A robot's fuel and oil tanks are steel boxes, and this part closes one of them. Dimensions are from the tank's centre.

- The tank's walls are 3 mm thick and measure 210 × 370 mm outside.
- A bought clean-out flange with dip pipes and level sender sits 30 mm to the rear of centre. It has a 98 mm skirt, is 144 mm across and 6 mm thick, and takes six M6 × 12 screws on a 124 mm circle.
- The flange is removed to clean the tank. Nothing can be held from inside.
- Diesel or hydraulic oil, 420 mm deep, vented. Shocks of 3 g throw it against this part.
- It must stay tight for the tank's life.
- 60 a year.

The flange's screws decide the thickness. In sheet as thin as the walls, an M6 would hold by three threads. A 6 mm plate gives it a full diameter, and the 12 mm screws end flush with the underside. Their holes open into the tank, so the screws go in with thread locker, which also seals the threads; it is renewed whenever the flange has been off.

Strength is no issue. At 3 g, 420 mm of oil presses with about 0.0105 MPa, and 0.6 × 0.0105 × 204² / 6² gives some 7 MPa in the plate before the hole's effect.

I use S235, laser-cut to 210 × 370 mm so that its edges lie flush with the walls and can be welded all round from outside. The opening is 100 mm, 1 mm clear of the skirt on each side and wide enough to reach in and wipe the tank out. The six threads are tapped in a jig before welding.

CAD program (build123d, mm):

```python
"""Tank top. x points to the rear and y across, from the tank's centre; z = 0 is the underside of the tank's 6 mm base, so the plate lies at z = 426 to 432."""

from build123d import *

TANK = (210, 370, 420)
TANK_LID = 6
DIP_AT = (30, 0)
DIP_HOLE = 100


def around(count, diameter, z=0, first=0):
    return [Rot(0, 0, first + 360 / count * k) * Pos(diameter / 2, 0, z) for k in range(count)]


def on(places, locals_):
    return [p * q for p in (places if isinstance(places, list) else [places]) for q in locals_]


def block(xs, ys, zs, r=0, along=Axis.Z, mode=Mode.ADD):
    low, high = Vector(*map(min, (xs, ys, zs))), Vector(*map(max, (xs, ys, zs)))
    solid = Solid.make_box(*(high - low), Plane(low))
    add(solid.fillet(r, solid.edges().filter_by(along)) if r else solid, mode=mode)


def drill(d, places, depth=60):
    """Holes from these places along their -z."""
    with Locations(*places):
        Cylinder(d / 2, depth, align=(Align.CENTER, Align.CENTER, Align.MAX), mode=Mode.SUBTRACT)


TANK_TOP = TANK[2] + 2 * TANK_LID
DIP_HOLES = around(6, DIP_HOLE + 24, 6)

with BuildPart() as top:
    block((-TANK[0] / 2, TANK[0] / 2), (-TANK[1] / 2, TANK[1] / 2), (TANK_TOP - TANK_LID, TANK_TOP), 2)
    drill(DIP_HOLE, [Pos(*DIP_AT, TANK_TOP)])  # wide enough to clean the tank by hand
    drill(6, on(Pos(*DIP_AT, TANK_TOP), DIP_HOLES))

result = top.part
```
